- A small shelf for the satellite receiver of a crop-spraying drone, lifted above the deck because the receiver also holds a compass.
- Datum: the shelf's centre.
- Below: two hexagonal pillars, 5.5 mm across flats, tapped M3, at 36 mm either side.
- Above: a flat round receiver, 64 mm across, 45 g, held by an adhesive pad. Its cable leaves at the edge, between the pillars.
- Screw heads are 5.7 mm across and must be reachable with the receiver in place.
- Nothing magnetic may be used.
- It sits under a cover: damp, with vibration from the rotors, but no load beyond the receiver's weight.
- Yearly need: 300.

The compass rules out steel, and the load is almost nothing, so this is a flat piece of 2 mm aluminium, 5052-H32, cut by laser and anodised. It needs no bend.

Its shape follows the two jobs. A strip 14 mm wide joins the pillars and leaves more than 5 mm of metal round each 3.4 mm hole. In the middle it widens to a 48 mm disc, which gives the adhesive pad some 1,800 mm² and stays 8 mm inside the receiver's edge, so the cable can drop past it.

The screw heads begin 33.1 mm from the centre and the receiver ends at 32 mm. That leaves 1 mm, enough to lift the shelf off without peeling the pad. Where strip and disc meet, 4 mm fillets avoid a sharp notch under vibration. Overall the plate is 86 mm long.

The part in CadQuery (millimetres):

```python
"""Receiver plate."""

import cadquery as cq

CLEAR = {3: 3.4, 4: 4.5, 5: 5.5, 6: 6.6}
SHEET_T = 2
SHEET_CORNER = 4
GPS_D = 64
GPS_PILLAR_X = 36
GPS_PLATE_W = 14


def both_halves(half):
    """The points given for the right half, and their mirror images on the left."""
    return half + [(-x, y) for x, y in reversed(half)]


plate = (
    cq.Workplane("XY")
    .slot2D(2 * GPS_PILLAR_X + GPS_PLATE_W, GPS_PLATE_W)
    .extrude(SHEET_T)
    .union(cq.Workplane("XY").circle(GPS_D / 2 - 8).extrude(SHEET_T))
    .edges("|Z")
    .filter(lambda e: abs(e.Center().x) < GPS_D / 2 and abs(e.Center().y) > 1)
    .fillet(SHEET_CORNER)
    .faces(">Z")
    .workplane(origin=(0, 0, 0))
    .pushPoints(both_halves([(GPS_PILLAR_X, 0)]))
    .hole(CLEAR[3])
)

result = plate
```
